A small motor drives an acetal worm wheel through this piece. Datum: the motor's axis is z, and z=0 lies level with the wheel's axis, mm.

The motor's face is at z=-19 and its pilot stands out to z=-17. Its knurled steel shaft, 3.175 across, tapers to 2.6 over its last 1 mm and ends at z=-10.5; the rear end can be backed by an anvil. The wheel has 33 teeth of module 1 and a pitch radius of 16.7, with its axis 20 from the motor's. One turn of the motor must move it by one tooth, and little power may be lost. At peak the motor gives 0.026 N m, and the wheel pushes back with 33 N along z, 12 N away from its own axis and 8 N square to both. The motor runs at about 9,200 rpm, both ways, in grease. The housing leaves a bore of 10.4 round the axis, closed at z=7.5, with no bearing there. Two per robot, 120,000 a year.

One tooth per turn means a single start. A slim worm gives a steep thread: with a 6.4 mm pitch diameter the lead angle is 9°, and at a friction of 0.08 about 64 % of the power gets through.

I turn it from free-cutting brass, which runs well on acetal. Bore and thread are cut in one chucking, so the thread runs true to the shaft.

The thread is 10 mm long and 8.4 mm across. Behind it a neck of 3.9 mm, just below the thread's root, gives the tool a place to start. The free end has no support, so the neck carries the bending: 33 N x 3.2 mm + 12 N x 9 mm = 0.21 N m, with 8 N x 9 mm square to it, or 39 MPa. Brass bears that.

The hub is as thick as the thread, so it doesn't spread when pressed on. Its bore is 3.165 mm, 0.01 mm tight on the knurl. The shaft stops on the bore's flat floor, 6 mm deep, which sets the thread level with the wheel.

The model, in build123d:

```python
"""Worm. One right-hand start, and a stout hub beyond a neck in which the tool starts; its axis is z, and its groove passes +x at z = 0."""

import math
from build123d import *

PRESSURE_ANGLE = 20
WORM_MODULE = 1
WORM_D = 6.4
LEAD_ANGLE = math.degrees(math.asin(WORM_MODULE / WORM_D))
LEAD = math.pi * WORM_MODULE / math.cos(math.radians(LEAD_ANGLE))
WORM_HALF, WORM_NECK, WORM_FROM, WORM_HUB_Y = 5, 3.9, -16.5, -9  # it runs in the motor's bearings alone, and its end is free
WORM_BORE, WORM_BORE_L, WORM_DRILL = 3.165, 6, 3  # 0.01 tight on the knurled shaft, which stops on the bore's flat floor
CUT = Mode.SUBTRACT


def turned(points, angle=360, mode=Mode.ADD):
    """Revolves a section of (radius, level) corners about z; a part turn is centred on +x."""
    with BuildSketch(Plane.XZ.rotated((0, 0, -angle / 2 * (angle < 360)))) as section:
        Polygon(*points, align=None)
    return revolve(section.sketch, Axis.Z, angle, mode=mode)


WORM_TIP_R, WORM_ROOT_R = WORM_D / 2 + WORM_MODULE, WORM_D / 2 - 1.2 * WORM_MODULE
WORM_GAP = LEAD / 2 - 2 * 1.2 * WORM_MODULE * math.tan(math.radians(PRESSURE_ANGLE))  # width of the groove's floor

neck_r, over = WORM_NECK / 2, WORM_TIP_R + 0.2
flare = WORM_GAP / 2 + (over - WORM_ROOT_R) * math.tan(math.radians(PRESSURE_ANGLE))
with BuildPart() as groove:
    with BuildSketch(Plane.XZ):
        Polygon((WORM_ROOT_R, -WORM_GAP / 2), (over, -flare), (over, flare), (WORM_ROOT_R, WORM_GAP / 2), align=None)
    sweep(path=Edge.make_helix(LEAD, LEAD, WORM_D / 2), is_frenet=True)
with BuildPart() as worm:
    turned([(0, WORM_FROM), (WORM_TIP_R - 0.3, WORM_FROM), (WORM_TIP_R, WORM_FROM + 0.3), (WORM_TIP_R, WORM_HUB_Y), (neck_r, WORM_HUB_Y), (neck_r, -WORM_HALF),
            (WORM_TIP_R, -WORM_HALF), (WORM_TIP_R, WORM_HALF), (0, WORM_HALF)])
    for k in range(-2, 2):
        add(Pos(0, 0, k * LEAD) * groove.part, mode=CUT)
    floor, bore_r = WORM_FROM + WORM_BORE_L, WORM_BORE / 2
    turned([(0, WORM_FROM), (bore_r + 0.3, WORM_FROM), (bore_r, WORM_FROM + 0.3), (bore_r, floor - 0.6), (WORM_DRILL / 2, floor - 0.6), (WORM_DRILL / 2, floor), (0, floor)], mode=CUT)

result = worm.part
```
